A bare 12 mm brass rod at 10 kV runs down the middle of an oil-filled porcelain and passes an earthed steel cover outside it. We want solid insulation round the rod, to divide the oil gap for the 75 kV impulse test. It stands on a centring ring. From that ring's top face, the underside of a collar on the rod is 193 mm up. The porcelain's bore is 32 mm, narrowing to 25 mm from 187 mm up. Oil must rise freely past the ring through three notches, which begin 11 mm from the axis. It slips on from the rod's end, over an M12 thread. The oil reaches 100 °C. There is no mechanical load. Quantity: 1800 a year, three in each transformer.

Insulating paper, wound into a tube and bonded, is the natural choice: it soaks up the oil round it, keeps its strength at 100 °C and needs no mould.

The bore is 12.5 mm, so the tube slides over the M12 thread and oil can fill the thin gap inside. The outside is 18 mm, a wall of 2.75 mm. Its radius of 9 mm stays 2 mm inside the ring's notches, so the tube never covers them. It leaves 7 mm of oil to the porcelain in the main bore, and 3.5 mm in the narrow top.

The tube is cut to 193 mm, the whole distance from ring to collar. No bare rod shows between them, and the two neighbours hold it in place without glue.

CAD program (FreeCAD, mm):

```python
"""HV rod sleeve."""

import FreeCAD as App
import Part
from FreeCAD import Vector

SQUEEZED = {2: 1.6, 3: 2.4, 4: 3.2, 5: 4, 8: 6, 10: 8}
HV_SEAL = 5
HV_LEDGE_Z = 168
HV_COLLAR_H = 12
CENTRING_Z = -45
CENTRING_T = 4
HV_COLLAR_Z = HV_LEDGE_Z - SQUEEZED[HV_SEAL] - HV_COLLAR_H
SLEEVE_D, SLEEVE_BORE = 18, 12.5
height = HV_COLLAR_Z - CENTRING_Z - CENTRING_T

outer = Part.makeCylinder(SLEEVE_D / 2, height)
bore = Part.makeCylinder(SLEEVE_BORE / 2, height)

result = outer.cut(bore)
Part.show(result)
```
